A small holding electromagnet needs its body, which leads the flux of a 178 ampere-turn coil into a workpiece and must give 25 N of pull across 0.1 mm of air; at switch-off, 50 g parts must fall. Measured from its underside on the axis, the coil former is 11 mm long, 17.4 mm across and 9.9 mm in the bore, has a peg 1.7 mm across and 0.8 mm long pointing down at 7 mm radius, and sends out two leads side by side (2.8 mm wide at most, centres 1.55 mm up) opposite the peg; resin must flow round it and cover it. An M3 screw enters 4 to 5 mm from behind, on the axis, and takes 90 N of pull and a 150 N sideways knock at the working edge. The room is 22 mm across and 17 mm deep, the air is dry, fingers touch it, and 100,000 are needed a year at low cost.

Any joint in the flux path acts as an air gap, so pole, floor and rim are one piece. At 100,000 a year it is cold extruded in C10C, which saves cutting a deep, narrow groove. Annealing then lets small parts fall, one grinding pass levels pole and rim, and nickel keeps off rust.

The 9.6 mm pole leaves 0.15 mm a side in the former, and the 18.2 mm bore leaves resin 0.4 mm round it. A groove 12 mm deep puts the former 1 mm below the face. The 0.9 mm wall has 54 mm² of section and carries about 50 µWb at 0.9 T. Edge breaks stay at 0.2 mm or less across the rim, to save its land.

The M3 thread runs 6 mm deep into the pole's root, so a 3 mm floor is enough. The lead hole is 3.2 mm, countersunk on both edges to spare the insulation. A hole 2 mm across and 1 mm deep takes the peg.

The part in CadQuery (millimetres):

```python
"""Pot. The origin is on the axis at its back, 3 below the underside of the coil former; the mouth faces +z."""

import math
import cadquery as cq

POT_D = 20
POT_H = 15
BORE_D = 18.2
POLE_D = 9.6
RIM_CHAMFER = 0.2
MOUTH_CHAMFER, MOUTH_DEPTH = 0.15, 0.3  # lead-in on pole and bore: across, and deep
BACK_CHAMFER = 0.5
FLOOR = 3
FLOOR_R = 0.3  # corners of the extrusion punch
THREAD_D = 3  # M3 x 0.5 to ISO 261, for the holder's screw
THREAD_PITCH = 0.5
THREAD_DEPTH = 6
TAP_DRILL_D = THREAD_D - THREAD_PITCH
TAP_DRILL_DEPTH = 8
DRILL_POINT = 140
THREAD_SINK_D = 3.6
EXIT_D = 3.2  # lead hole: the pair of leads is 2.6 wide, 2.8 at most
EXIT_Z = 4.9  # just clear of the floor
EXIT_SINK_D = 3.6  # both of its edges are countersunk
EXIT_BACK_X = 9.05  # where the inner countersink begins
KEY_HOLE_D, KEY_HOLE_DEPTH = 2, 1  # in the floor, for the bobbin's key
JIG_DRILL_POINT = 118
KEY_X = -7  # opposite the lead hole


def cone_height(d, angle):
    return d / 2 / math.tan(math.radians(angle / 2))


pole, bore, foot = POLE_D / 2, BORE_D / 2, POT_H - MOUTH_DEPTH
sink = (EXIT_SINK_D - EXIT_D) / 2

groove_profile = (
    cq.Sketch()
    .polygon([
        (pole, FLOOR),
        (bore, FLOOR),
        (bore, foot),
        (bore + MOUTH_CHAMFER, POT_H),
        (pole - MOUTH_CHAMFER, POT_H),
        (pole, foot),
        (pole, FLOOR),
    ])
    .vertices("<Y")
    .fillet(FLOOR_R)
)
groove = cq.Workplane("XZ").placeSketch(groove_profile).revolve(360, (0, 0, 0), (0, 1, 0))

thread_sink = (THREAD_SINK_D - THREAD_D) / 2
thread_hole = (
    cq.Workplane("XZ")
    .polyline([
        (0, 0),
        (THREAD_SINK_D / 2, 0),
        (THREAD_D / 2, thread_sink),
        (THREAD_D / 2, THREAD_DEPTH),
        (TAP_DRILL_D / 2, THREAD_DEPTH),
        (TAP_DRILL_D / 2, TAP_DRILL_DEPTH),
        (0, TAP_DRILL_DEPTH + cone_height(TAP_DRILL_D, DRILL_POINT)),
    ])
    .close()
    .revolve(360, (0, 0, 0), (0, 1, 0))
)

# the outer countersink runs on 1 past the pot's wall
exit_hole = (
    cq.Workplane("XY", origin=(0, 0, EXIT_Z))
    .polyline([
        (EXIT_BACK_X - FLOOR_R, 0),
        (POT_D / 2 + 1, 0),
        (POT_D / 2 + 1, EXIT_SINK_D / 2 + 1),
        (POT_D / 2 - sink, EXIT_D / 2),
        (EXIT_BACK_X + sink, EXIT_D / 2),
        (EXIT_BACK_X, EXIT_SINK_D / 2),
        (EXIT_BACK_X - FLOOR_R, EXIT_SINK_D / 2),
    ])
    .close()
    .revolve(360, (0, 0, 0), (1, 0, 0))
)

key_hole = (
    cq.Workplane("XZ", origin=(KEY_X, 0, FLOOR))
    .polyline([
        (0, 0),
        (KEY_HOLE_D / 2, 0),
        (KEY_HOLE_D / 2, -KEY_HOLE_DEPTH),
        (0, -KEY_HOLE_DEPTH - cone_height(KEY_HOLE_D, JIG_DRILL_POINT)),
    ])
    .close()
    .revolve(360, (0, 0, 0), (0, 1, 0))
)

result = (
    cq.Workplane("XY")
    .circle(POT_D / 2)
    .extrude(POT_H)
    .edges(">Z")
    .chamfer(RIM_CHAMFER)
    .edges("<Z")
    .chamfer(BACK_CHAMFER)
    .cut(groove)
    .cut(thread_hole)
    .cut(exit_hole)
    .cut(key_hole)
)
```
